The machine watches a sliding drive through one light barrier, and this piece interrupts the light. Datum: centre of the drive block's underside, drive at rest; z is up. The drive travels 6 mm toward −x. Light must pass only within 0.7 mm of either end of travel.

The block's underside measures 15.9 along x and 10 across, with two M3 threads at x ±4. The barrier is fixed. Its light crosses at x −24.75, in a 5 mm wide gap centred on y −7. The gap runs right through along x and is open below, from z 14.4 up to its roof at z 22.4, and the barrier's body is 6 mm long in x. The switching points need about 1 mm of adjustment along x. 400 a year.

The blade's width follows from the travel: 6 less 0.7 at each end is 4.6 mm. Its leading edge waits 0.7 mm short of the light at rest, so the light goes dark at 0.7 and returns at 5.3.

One bend is enough. A foot lies under the block, and a leg turns up beside it at y −7, in the middle of the gap, which leaves a 1 mm blade 2 mm on each side. From the leg an arm 7 high reaches toward the barrier and stays 1.9 below its body. The blade rises from the arm's end to z 20, 5.6 into the gap.

The sheet is 1 mm DC01, laser-cut and bent with a 1 mm inside radius, then blackened against stray reflections. Both screws share one slot in the foot, 13.5 x 3.4, which gives the millimetre of adjustment each way.

The part in CadQuery (millimetres):

```python
"""Sensor flag."""

import cadquery as cq

CLEAR = {2: 2.2, 3: 3.4, 4: 4.5}  # clearance holes by thread
STROKE = 6
PORTHOLE_X = -89.5
PISTON_L = 5
ROD_OUT = 3.5
CYL_PORTS = (8, 8 + PISTON_L + STROKE)
CYL_X = PORTHOLE_X - sum(CYL_PORTS) / 2
CYL_Y = 7
SHOULDER_L = 16
ROD_WASHER_T = 0.8
BLOCK_L = SHOULDER_L - 0.1
BLOCK_W = 10
BLOCK_X = CYL_X - ROD_OUT - ROD_WASHER_T - BLOCK_L / 2
FLAG_T, FLAG_L, FLAG_Y, FLAG_H, ARM_H, BLADE_H, FLAG_SLOT = 1, 18, 0, 12.5, 7, 7.5, 13.5
BARRIER_X, END_ZONE = -140, 0.7
BLADE_X, BLADE_W = BARRIER_X + END_ZONE - BLOCK_X, STROKE - 2 * END_ZONE

inner = FLAG_Y - CYL_Y + FLAG_T / 2
outer = inner - FLAG_T

flag = (
    cq.Workplane("YZ")
    .polyline([(outer, -FLAG_T), (BLOCK_W / 2, -FLAG_T), (BLOCK_W / 2, 0), (inner, 0), (inner, FLAG_H), (outer, FLAG_H)])
    .close()
    .extrude(FLAG_L / 2, both=True)
)
flag = flag.edges(cq.selectors.NearestToPointSelector((0, inner, 0))).fillet(FLAG_T)
flag = flag.edges(cq.selectors.NearestToPointSelector((0, outer, -FLAG_T))).fillet(2 * FLAG_T)

arm = cq.Workplane("XY", origin=(BLADE_X, outer, FLAG_H - ARM_H)).box(-BLADE_X, FLAG_T, ARM_H, centered=False)
blade = cq.Workplane("XY", origin=(BLADE_X, outer, FLAG_H)).box(BLADE_W, FLAG_T, BLADE_H, centered=False)
slot = cq.Workplane("XY").slot2D(FLAG_SLOT, CLEAR[3]).extrude(-FLAG_T)

result = flag.union(arm).union(blade).cut(slot)
```
